Between the turret of a painting robot and the iron housing of its swivel reducer, both 424 mm across, lies a part that carries the upright swivel motor and closes the gears' grease room below; 200 are needed a year. From the swivel axis, seen from below, the motor stands at (0, −125) with a 110 mm spigot 2.8 mm long, four M8 screws on 145 mm and a 50 mm pinion that must pass through, while a cable guard tube of 62.06 mm is pressed in at the centre, a cable post (M8) stands at (−43, 0) and a grease plug (M8 × 1) at (80, 20). Nine M10 screws pass through on a 380 mm circle at −50, −18, 18, 54, 90, 126, 162, 198 and 230°, with 8 mm dowels at 36 and 214°, and a crash stop sends 6.1 kNm about the axis through this joint.

Everything here sits on two parallel faces, so a plate does it: 19.05 mm mild steel, plasma cut to 424 mm, with seats and holes milled afterwards.

The motor's seat is 110 mm wide and 4 mm deep, deeper than the 2.8 mm spigot, so the flange and not the spigot's end bears. Below it a 58 mm hole lets the 50 mm pinion through with 4 mm all round. The M8 threads go right through the plate.

The motor's seat and the dowel holes are milled in one set-up, because together they place the pinion 125 mm from the swivel axis, which sets the backlash of the gears.

The crash load is carried by friction. Nine M10 screws at about 30 kN each, with a friction of 0.15 at 190 mm radius, hold 7.7 kNm against the 6.1; the dowels only place the parts.

The model, in FreeCAD:

```python
"""Swivel plate, modelled upside down: z points down along the swivel axis, with the motor's face at z = -37.05 and the grease room's at z = -18."""

import math
import FreeCAD as App
import Part
from FreeCAD import Vector


def sin(degrees):
    return math.sin(math.radians(degrees))


def cos(degrees):
    return math.cos(math.radians(degrees))


def polar(radius, degrees):
    return radius * cos(degrees), radius * sin(degrees)


def circle(pcd, angles):
    return [polar(pcd / 2, a) for a in angles]


def spaced(count, start=0.0):
    return [start + k * 360 / count for k in range(count)]


PLATE = 19.05
CLEAR = {3: 3.4, 4: 4.5, 5: 5.5, 6: 6.6, 8: 9, 10: 11, 12: 13.5, 16: 17.5, 20: 22}
TAPER_PLUG = (8, 1, 8)
MODULE = 2
WHEEL_TEETH = 102
PINION_TEETH = 23
MOTOR_OFFSET = MODULE * (WHEEL_TEETH + PINION_TEETH) / 2
MOTOR_SPIGOT = 110
MOTOR_BOLTS, MOTOR_SEAT, PINION_HOLE = circle(145, spaced(4, 45)), 4, 58
LID_Z = -18
MOTOR_Z = LID_Z - PLATE
GUARD_D = 62
MOTOR_ANGLES = {1: -90, 2: -123, 3: -57}
SWIVEL_D, SWIVEL_BOLTS, SWIVEL_DOWELS = 424, circle(380, (-50, -18, 18, 54, 90, 126, 162, 198, 230)), circle(380, (36, 214))
SWIVEL_FILL = (80, 20)
MAST_AT = (-43, 0)


def disc(d, z0, z1, point=(0, 0)):
    return Part.makeCylinder(d / 2, z1 - z0, Vector(point[0], point[1], z0))


def bore(shape, d, z0, z1, points=((0, 0),)):
    return shape.cut([disc(d, z0, z1, point) for point in points])


def around(centre, points):
    return [(centre[0] + x, centre[1] + y) for x, y in points]


MOTOR_AT = {n: polar(MOTOR_OFFSET, a) for n, a in MOTOR_ANGLES.items()}


def motor_seat(shape, centre):
    shape = bore(shape, MOTOR_SPIGOT, MOTOR_Z, MOTOR_Z + MOTOR_SEAT, [centre])  # 130 mm square servo flange: 110 spigot, screws on a 145 circle
    shape = bore(shape, PINION_HOLE, MOTOR_Z, LID_Z, [centre])
    return bore(shape, 8, MOTOR_Z, LID_Z, around(centre, MOTOR_BOLTS))


p = disc(SWIVEL_D, MOTOR_Z, LID_Z)
p = motor_seat(p, MOTOR_AT[1])
p = bore(p, GUARD_D, MOTOR_Z, LID_Z)
p = bore(p, CLEAR[10], MOTOR_Z, LID_Z, SWIVEL_BOLTS)
p = bore(p, 8, MOTOR_Z, LID_Z, SWIVEL_DOWELS + [MAST_AT])
p = bore(p, TAPER_PLUG[0], MOTOR_Z, LID_Z, [SWIVEL_FILL])

result = p
Part.show(result)
```
